A mopping robot carries 350 ml of water in a tank that slides in from the rear, under a dust bin of clear ABS whose flat floor closes it for good at z 31.5. With the floor under the robot's wheel axis as datum (x sideways, y back, z up, mm), the bay is 144 wide from y 24 to a radius of 162; below z 12 it narrows to 139 between two rails that carry the tank, which may hang to z 9. The bin's outlet pipe meets it at (62.6, 52) and its suction pipe dips to z 12 at (62.6, 114); a mop below, reaching to radius 146, has 6 mm pegs 2.8 high at (±42, 110) and is held by 6 × 3 magnets at (±45, 70) and (0, 135), and a water manifold has 2 mm pegs 0.8 high at (−55, 53) and (52, 56.5). With the mop off, the tail must still rest on the tank, with up to 5 N. The owner should see the water level; 50,000 a year.

The level must show and the joint to the bin must stay tight, so I mould the tank in the bin's own clear ABS and weld the two ultrasonically. The rim carries a ridge 0.5 wide and 0.3 high that melts first. A standpipe at the outlet rises to the same height with its own ridge, so it seals in the same weld.

The walls are 2 mm. The sides step in at z 12, where the tank rests on the rails, and the lower part hangs between them with 0.3 play a side. Using that depth matters: the upper room gives about 310 ml and the lower 3 mm another 50, less bosses, which just makes 350.

Blind bosses take the mop's pegs and the magnets from below without piercing the floor. Behind the mop's edge, at y 153.2, a rounded hollow skid reaches down to z 1.2. With the mop off, the tail sinks only that far.

The model, in build123d:

```python
"""Tank."""

import math
from build123d import *

WALL = 2
DRAFT = 0.5
PLAY = 0.3
WELD_RIDGE = (0.5, 0.3)  # foot and height of the energy directors; each is drawn into the face that it melts into
BOX_X, BOX_FRONT, BOX_R, BOX_Z, BOX_STEP_Z, TANK_Z, BIN_Z = 72, 24, 162, 9, 12.3, 31.5, 63.5
RAIL_X = 69.5
CHANNEL_X = 62.6
PIPE_Y = (52, 114)
MANIFOLD_PEGS = [(-55, 53), (52, 56.5)]
SKID_AT, SKID_R, SKID_FOOT = (0, 153.2), 5.5, 1.2  # carries the tail when the mop is off
MOP_PEGS, MOP_MAGNETS, MAGNET = [(42, 110), (-42, 110)], [(45, 70), (-45, 70), (0, 135)], (6, 3)
CUT = Mode.SUBTRACT
KEEP = Mode.INTERSECT


def rect(x0, x1, y0, y1, radius=0):
    with BuildSketch() as sketch:
        with Locations(((x0 + x1) / 2, (y0 + y1) / 2)):
            RectangleRounded(x1 - x0, y1 - y0, radius) if radius else Rectangle(x1 - x0, y1 - y0)
    return sketch.sketch


def discs(radius, *points):
    with BuildSketch() as sketch:
        with Locations(*points or [(0, 0)]):
            Circle(radius)
    return sketch.sketch


def outline(*points):
    """A polygon; a third number rounds that corner."""
    with BuildSketch() as sketch:
        Polygon(*[p[:2] for p in points], align=None)
        for x, y, radius in (p for p in points if len(p) == 3):
            fillet(sketch.vertices().sort_by_distance((x, y, 0))[0], radius)
    return sketch.sketch


def merged(*sketches, less=(), within=None):
    with BuildSketch() as sketch:
        for one in sketches:
            add(one)
        for one in less:
            add(one, mode=CUT)
        if within:
            add(within, mode=KEEP)
    return sketch.sketch


def prism(sketch, start, end, draft=DRAFT, along="z"):
    """The sketch at start, extruded to end and narrowing by the draft. Along x the sketch is (y, z), along y it is (x, z)."""
    plane, sign = {"z": (Plane.XY, 1), "x": (Plane.YZ, 1), "y": (Plane.XZ, -1)}[along]
    with BuildPart() as part:
        extrude(sketch, abs(end - start), dir=(0, 0, 1), taper=draft)
    return plane.offset(sign * start).location * (part.part if sign * end > sign * start else part.part.mirror(Plane.XY))


def grow(sketch, start, end, draft=DRAFT, along="z"):
    add(prism(sketch, start, end, draft, along))


def cut(sketch, start, end, draft=DRAFT, along="z"):
    add(prism(sketch, start, end, draft, along), mode=CUT)


def turned(*points, first=0, last=360):
    """A profile (radius, z) revolved about z."""
    with BuildPart() as part:
        revolve(Plane.XZ.rotated((0, 0, first)).location * outline(*points), Axis.Z, last - first)
    return part.part


def lean(height, draft=DRAFT):
    return height * math.tan(math.radians(draft))


PIPES = [(CHANNEL_X, y) for y in PIPE_Y]  # outlet, suction


def box_outline(inset=0):
    with BuildSketch() as sketch:
        add(rect(inset - BOX_X, BOX_X - inset, BOX_FRONT + inset, 200))
        Circle(BOX_R - inset, mode=KEEP)
        fillet(sketch.vertices(), max(4 - inset, 0.8))
    return sketch.sketch


def weld_ridge(rim, z):
    """An energy director of 60 degrees that stands on z; rim gives the wall's middle line, moved inward."""
    foot, height = WELD_RIDGE
    with BuildPart() as ridge:
        grow(rim(-foot / 2), z, z + height, 30)
        cut(rim(foot / 2), z, z + height, -30)
    return ridge.part


inset, foot = lean(BIN_Z - TANK_Z), BOX_X - RAIL_X + PLAY
with BuildPart() as tank:
    grow(box_outline(inset), TANK_Z, BOX_STEP_Z - PLAY)
    grow(box_outline(foot), BOX_STEP_Z - PLAY, BOX_Z, 0)
    cut(box_outline(inset + WALL), TANK_Z, BOX_STEP_Z + WALL - PLAY)
    cut(box_outline(foot + WALL), BOX_STEP_Z + WALL - PLAY, BOX_Z + WALL, 0)
    grow(discs(4.8, *MOP_PEGS, *MOP_MAGNETS), BOX_Z + WALL, BOX_Z + 5, 0)
    cut(merged(discs(3.15, *MOP_PEGS), discs(MAGNET[0] / 2 + 0.1, *MOP_MAGNETS)), BOX_Z, BOX_Z + MAGNET[1], 0)
    grow(discs(3.6, PIPES[0]), BOX_Z + WALL, TANK_Z)  # the outlet's standpipe is welded to the bin like the rim
    cut(discs(1.9, PIPES[0]), BOX_Z, TANK_Z)
    add([weld_ridge(lambda more: box_outline(inset + WALL / 2 + more), TANK_Z), weld_ridge(lambda more: discs(2.55 - more, PIPES[0]), TANK_Z)])
    cut(discs(1.1, *MANIFOLD_PEGS), BOX_Z, BOX_Z + 0.9, 0)
    with Locations(SKID_AT):
        add(turned((0, SKID_FOOT), (SKID_R - 1, SKID_FOOT, 3.5), (SKID_R, BOX_Z), (0, BOX_Z)))
        cut(discs(SKID_R - WALL - 0.2), BOX_Z + WALL, SKID_FOOT + WALL + 0.3, 8)

result = tank.part
```
